A drive hangs behind the calf of a powered ankle brace, on a printed nylon cuff. This part sits inside the cuff and takes the pull of the drive's four screws.

- Cuff: a cylinder, 47.7 mm inside radius, wall about 7 mm. The part must lie flush in it, under a 1.5 mm foam liner.
- Outside the cuff: a mounting pad, 52 mm wide and 26 mm tall.
- Screws: M3 countersunk, head 6.7 mm, 14 mm apart across and 17 mm in height. All four are parallel and rise 5.5° forward. They and the pad are centred 1 mm to the wearer's left of the cuff's axis.
- Load: 700 N along the calf, twice that in a stumble, acting 44 mm behind the part; 330 N at every step.
- Sweat can reach it.
- Volume: 20 a year.

The load tips the mount. About the pad's edge, 700 N × 44 mm / 22 mm is some 1,400 N on one pair of screws, or 700 N each. On the 26 mm² under a bare head that would press 27 MPa into the nylon, so the load needs spreading.

A plate 60 × 46 mm overlaps the pad outside by about 3 mm on the left, 5 mm on the right and 10 mm above and below, so the nylon is clamped between two faces. At 3 mm it holds the full depth of the countersunk heads and still leaves about 4 mm of cuff wall.

The heads lie 0.6 mm under the face at their middles. The face is curved and the screws are tilted, so at 0.2 mm the edge of a head would stand up to 0.4 mm proud toward the leg. At 0.6 mm the edges lie just under the face too, and 3 mm is still thick enough: at least 0.4 mm of plate is left behind each countersink.

5052 rolls to the radius without cracking and stands up to sweat. The blank is laser cut with 8 mm corners, which keep sharp notches out of the nylon. The holes come after rolling, in a jig, because they are parallel while the plate is curved.

The model, in build123d:

```python
"""Calf plate, built about the cuff's axis with its lower edge on z = 0; CALF_MOUNT turns it to the back of the cuff, where x points forward and y left."""

import math
from build123d import *

HEEL_PIN = Vector(-76, 0, 65)
STRUT, LEAN = 248, 5.5  # heel pin to calf pivot with the ankle neutral, leaning back
PIVOT = HEEL_PIN + Vector(-math.sin(math.radians(LEAN)), 0, math.cos(math.radians(LEAN))) * STRUT
ACTUATOR = Pos(PIVOT) * Rot(0, -LEAN, 0)  # origin on the calf pivot, z up the drive's ball screw; the four M3 screws run along x
CLEAR = {2: 2.4, 3: 3.4, 4: 4.5}
SINK = {3: 6.72, 4: 8.96}
CUFF_CENTRE = (-4.7, -1)
CUFF_R = 47.7
FORK_SCREWS, FORK_SCREW_SUNK = (14, 17), 0.6  # sunk so far at their middles, the tilted heads keep their edges under the curved face
CALF_PLATE, CALF_PLATE_Z, CALF_PLATE_CORNER = (60, 46, 3), 316, 8  # the backing plate overlaps the adapter pad all round, with 4 mm of wall between
FORWARD = (1, 0, 0)


def turned(points):
    """A solid of revolution about z through (radius, z) points."""
    with BuildPart() as part:
        with BuildSketch(Plane.XZ):
            Polygon(*points, align=None)
        revolve(axis=Axis.Z)
    return part.part


def curved(radius, thickness, arc, height):
    """Part of a tube that stands on z = 0 and runs from the x axis so many degrees round; radius is its outer one."""
    with BuildPart() as part:
        with BuildSketch(Plane.XZ):
            with Locations((radius - thickness / 2, height / 2)):
                Rectangle(thickness, height)
        revolve(axis=Axis.Z, revolution_arc=arc)
    return part.part


def sunk_hole(d, clear, well, deep):
    """Room for a countersunk screw whose head's top lies on z = 0, with a well above it."""
    return turned([(0, deep), (well / 2, deep), (well / 2, (well - SINK[d]) / 2), (clear / 2, (clear - SINK[d]) / 2), (clear / 2, -deep), (0, -deep)])


def facing(at, way):
    """A place whose z points that way."""
    return Plane(at, z_dir=way).location


def corners(size):
    return [(i * size[0] / 2, j * size[1] / 2) for i in (-1, 1) for j in (-1, 1)]


def calf_plate_arc():
    return math.degrees(CALF_PLATE[0] / CUFF_R)


def fork_screw_heads():
    """Where the middle of each screw's head lies, just under the curved face of the calf plate."""
    heads, lean = [], math.radians(LEAN)
    for y, z in corners(FORK_SCREWS):
        start = (ACTUATOR * Pos(0, y, z)).position
        face = CUFF_CENTRE[0] - math.sqrt(CUFF_R ** 2 - (y - CUFF_CENTRE[1]) ** 2)
        heads.append(ACTUATOR * facing(((face - start.X) / math.cos(lean) - FORK_SCREW_SUNK, y, z), FORWARD))
    return heads


CALF_MOUNT = Pos(*CUFF_CENTRE, CALF_PLATE_Z - CALF_PLATE[1] / 2) * Rot(0, 0, 180 - calf_plate_arc() / 2)

_, height, thickness = CALF_PLATE
with BuildPart() as part:
    add(curved(CUFF_R + thickness, thickness, calf_plate_arc(), height))
    fillet(part.edges().filter_by(GeomType.LINE).group_by(SortBy.LENGTH)[0], CALF_PLATE_CORNER)
    with Locations(*[CALF_MOUNT.inverse() * head for head in fork_screw_heads()]):
        add(sunk_hole(3, CLEAR[3], SINK[3] + 4, 5), mode=Mode.SUBTRACT)

result = part.part
```
